- Joins the base of a lift stage to its motor plate, and lies on the bench under bearing housing and gears. Datum: the base's end face, x = 0, bench z = 0, drive axis y = 0.
- Base end, 80 wide and 15 high: M4 threads at y = ±33.5, z = 9.5; holes for 3 mm dowels at y = ±26, z = 5.
- Motor plate at x = 44: M4 clearance holes at y = ±25.5, z = 7; dowel holes at y = ±21, z = 3.5.
- Bearing housing, 31 mm across, on the axis z = 22, from x = 0 to 13; then a gear 28.2 mm across.
- Second gear, 22.2 mm across, at y = 18.3, z = 26.7.
- A sensor board lies across base and bed at z = 15, with an M2.5 screw at x = 2.5, y = -28. A lead clip takes an M4 at x = 37.5, y = -20.
- A sheet cover is held at x = 28.5, z = 4 on both sides.
- It carries about 0.5 kg and the drive's torque on the screw, up to 1.2 N m.
- 400 a year.

The loads are small; what counts is that the motor plate stands true to the drive axis. The bed is a 6061-T6 block, 44 x 80 x 15 mm, milled so that its two end faces and their dowel holes are true, then anodised.

Its top is level with the base, so the sensor board lies flat across the joint. A channel 32 mm wide runs the full length, with its floor at z = 6. It leaves 0.5 mm under the bearing housing, 2 mm at its sides, and more round the gear. The second gear's lowest point is z = 15.6, just above the top, so it needs no pocket.

The channel leaves a 24 mm rail on each side for all fastenings. Two M4 screws run through the length into the base, with heads sunk 8 mm so that the motor plate seats flat. M4 threads beside them take the plate. The dowel holes are reamed 0.015 mm tight, so the dowels stay in the bed.

The model, in CadQuery:

```python
"""Drive bed. x runs from the middle of the base, whose end face is at x = 60."""

import cadquery as cq

PITCH = {2.5: 0.45, 3: 0.5, 4: 0.7, 5: 0.8, 6: 1}
CLEARANCE = {2.5: 2.7, 3: 3.4, 4: 4.5, 6: 6.6}
HEAD_BORE = {3: 6.5, 4: 8, 6: 11}
LEAD_IN = 0.3
EDGE = 0.5
REAM_ROOM = 0.5
PLATE_LENGTH = 120
PLATE_WIDTH = 80
PLATE_END = PLATE_LENGTH / 2
BASE_THICKNESS = 15
BOX_X = (68.5, 104)
COVER_SCREW = (88.5, 4)
COVER_THREAD_DEPTH = 6
CHANNEL_WIDTH = 32
CHANNEL_Z = 6
BED_SCREW = (33.5, 9.5)
BED_BORE_DEPTH = 8
BED_THREAD_DEPTH = 10.5
PLATE_SCREW = (25.5, 7)
BED_DOWEL = (26, 5)
PLATE_DOWEL = (21, 3.5)  # clear of the motor screws
DOWEL_D = 3
DOWEL_DEPTH = 5.5
DOWEL_PRESS = 0.015
BOARD_SCREWS = [(14.5, -30.5), (62.5, -28)]
BOARD_THREAD_DEPTH = 5
LEAD_Y = -30
CLIP_X = 97.5
CLIP_REACH = 10  # from the leads to the screw
CLIP_THREAD_DEPTH = 6


def pair(y, z):
    return [(-y, z), (y, z)]


def drilled_depth(size, depth):
    return depth + 1.5 * PITCH[size]


def tapped(body, face, points, size, depth):
    return (
        body.copyWorkplane(face)
        .pushPoints(points)
        .hole(size, depth)
        .pushPoints(points)
        .hole(size - PITCH[size], drilled_depth(size, depth))
    )


def reamer_drill(diameter):
    return round(diameter - 0.2, 1)


def reamed(body, face, points, diameter, depth):
    return (
        body.copyWorkplane(face)
        .pushPoints(points)
        .cskHole(diameter, diameter + 2 * LEAD_IN, 90, depth)
        .pushPoints(points)
        .hole(reamer_drill(diameter), depth + REAM_ROOM)
    )


def slab(length):
    """The bed's slab, with its two long top edges chamfered."""
    y, z = PLATE_WIDTH / 2, BASE_THICKNESS
    outline = (
        cq.Workplane("XY", origin=(PLATE_END, 0, 0))
        .box(length, PLATE_WIDTH, BASE_THICKNESS, centered=(False, True, False))
        .edges("|Z and <X")
        .fillet(EDGE)
    )
    return (
        cq.Workplane("YZ", origin=(PLATE_END, 0, 0))
        .polyline([(-y, 0), (y, 0), (y, z - EDGE), (y - EDGE, z), (EDGE - y, z), (-y, z - EDGE)])
        .close()
        .extrude(length)
        .intersect(outline)
    )


BED_ENDS = [(-1, PLATE_END, BED_DOWEL), (1, BOX_X[1], PLATE_DOWEL)]
CLIP_SCREW = (CLIP_X, LEAD_Y + CLIP_REACH)

length = BOX_X[1] - PLATE_END
motor_end = cq.Workplane("YZ", origin=(BOX_X[1], 0, 0))
top = cq.Workplane("XY", origin=(0, 0, BASE_THICKNESS))

channel = cq.Workplane("XY", origin=(PLATE_END, 0, CHANNEL_Z)).box(
    length, CHANNEL_WIDTH, BASE_THICKNESS, centered=(False, True, False)
)
bed = slab(length).cut(channel)
bed = (
    bed.copyWorkplane(motor_end)
    .pushPoints(pair(*BED_SCREW))
    .cboreHole(CLEARANCE[4], HEAD_BORE[4], BED_BORE_DEPTH, length)
)
bed = tapped(bed, motor_end, pair(*PLATE_SCREW), 4, BED_THREAD_DEPTH)

for side, x, dowel in BED_ENDS:
    end = cq.Workplane(cq.Plane(origin=(x, 0, 0), xDir=(0, side, 0), normal=(side, 0, 0)))
    bed = reamed(bed, end, pair(*dowel), DOWEL_D - DOWEL_PRESS, DOWEL_DEPTH)
    flank = cq.Workplane(
        cq.Plane(
            origin=(COVER_SCREW[0], side * PLATE_WIDTH / 2, COVER_SCREW[1]),
            xDir=(-side, 0, 0),
            normal=(0, side, 0),
        )
    )
    bed = tapped(bed, flank, [(0, 0)], 3, COVER_THREAD_DEPTH)

bed = tapped(bed, top, [BOARD_SCREWS[1]], 2.5, BOARD_THREAD_DEPTH)
bed = tapped(bed, top, [CLIP_SCREW], 4, CLIP_THREAD_DEPTH)

result = bed
```
